- A visible cover for the open sheet-metal tub that holds a robot's valves and air lines. It comes off for service.
- Datum: the tub's rim, 340 mm wide and 460 mm long, measured from its middle.
- The rim has a 22 mm lip along the left side, and two tabs at the rear, 40 mm wide and 22 mm deep, centred 125 mm left and right.
- Tubes inside rise up to 59 mm above the rim.
- A bundle of lines, 40 mm wide and 20 mm high, leaves at the rear, centred 67 mm to the right and 32 mm above the rim.
- A 9 mm motor cable leaves on the right through an M16 gland, 190 mm in front of the middle and 38 mm up.
- Moves with the robot. Indoors, warm.
- 120 a year; no money for an injection mould.

A rounded cover at 120 a year, without a mould, points to vacuum forming over a plug. I use ABS with a 2.4 mm wall.

The shape is a flat rim of 340 × 460 mm with one dome, 70 mm high outside and 67.6 mm inside, which clears the tubes by over 8 mm. Its walls lean 3 degrees so that it lifts off the plug. Corners of 21 mm and a top edge of 16 mm keep the sheet from thinning where it stretches. The dome's left wall starts where the lip ends, so the lip stays free for screws.

After forming, a notch 52 mm wide and 46 mm high is routed through rear rim and wall. It is open at the bottom, so the lid lifts off over the line bundle. A 16.5 mm hole takes the gland.

Four M4 screws hold the lid, two on the lip and one on each tab.

The part in CadQuery (millimetres):

```python
"""Housing lid."""

import math
import cadquery as cq

CLEARANCE = {3: 3.4, 4: 4.5, 5: 5.5, 6: 6.6, 8: 9, 10: 11, 12: 13, 20: 22}
DRAFT = 3
ARM_X = 282
TUB_AT = (215, 75, 888)
TUB_W = 340
TUB_L = 460
TUB_TABS_X = 125
LID_SCREWS_Y = 180
DOME_X, DOME_Y, DOME_H, DOME_R, LID_WALL = (-148, 164), (-224, 194), 70, 16, 2.4
LID_NOTCH_W, LID_NOTCH_H = 52, 46
GLAND_Y = -190
GLAND_Z = 38
GLAND_D = 16


def both(half, middle=0):
    return middle - half, middle + half


def grid(first, second):
    return [(u, v) for u in first for v in second]


LID_SCREWS = grid([12 - TUB_W / 2], both(LID_SCREWS_Y)) + grid(both(TUB_TABS_X), [TUB_L / 2 - 12])
GLAND = cq.Location(
    (DOME_X[1] - GLAND_Z * math.tan(math.radians(DRAFT)), GLAND_Y, GLAND_Z), (0, 90 - DRAFT, 0)
)


def dome(wall):
    """The lid's dome as a solid, less a wall all round."""
    outline = (
        cq.Sketch()
        .rect(DOME_X[1] - DOME_X[0] - 2 * wall, DOME_Y[1] - DOME_Y[0] - 2 * wall)
        .vertices()
        .fillet(DOME_R + 5 - wall)
    )
    return (
        cq.Workplane("XY", origin=(sum(DOME_X) / 2, sum(DOME_Y) / 2, 0))
        .placeSketch(outline)
        .extrude(DOME_H - wall, taper=DRAFT)
        .faces(">Z")
        .edges()
        .fillet(DOME_R - wall)
    )


def lid_notch():
    """Here the bundle of lines leaves at the rear."""
    return (
        cq.Workplane("XY", origin=(ARM_X - TUB_AT[0], TUB_L / 2, 0))
        .rect(LID_NOTCH_W, 2 * (TUB_L / 2 - DOME_Y[1] + 16))
        .extrude(LID_NOTCH_H)
        .edges("|Z")
        .fillet(8)
    )


screw_holes = cq.Workplane("XY").pushPoints(LID_SCREWS).circle(CLEARANCE[4] / 2).extrude(LID_WALL)
gland_hole = (
    cq.Workplane(cq.Plane(GLAND))
    .workplane(offset=1)
    .circle((GLAND_D + 0.5) / 2)
    .extrude(-(LID_WALL + 2))
)

result = (
    dome(0)
    .union(cq.Workplane("XY").box(TUB_W, TUB_L, LID_WALL, centered=(True, True, False)))
    .cut(dome(LID_WALL))
    .cut(lid_notch())
    .cut(screw_holes)
    .cut(gland_hole)
)
```
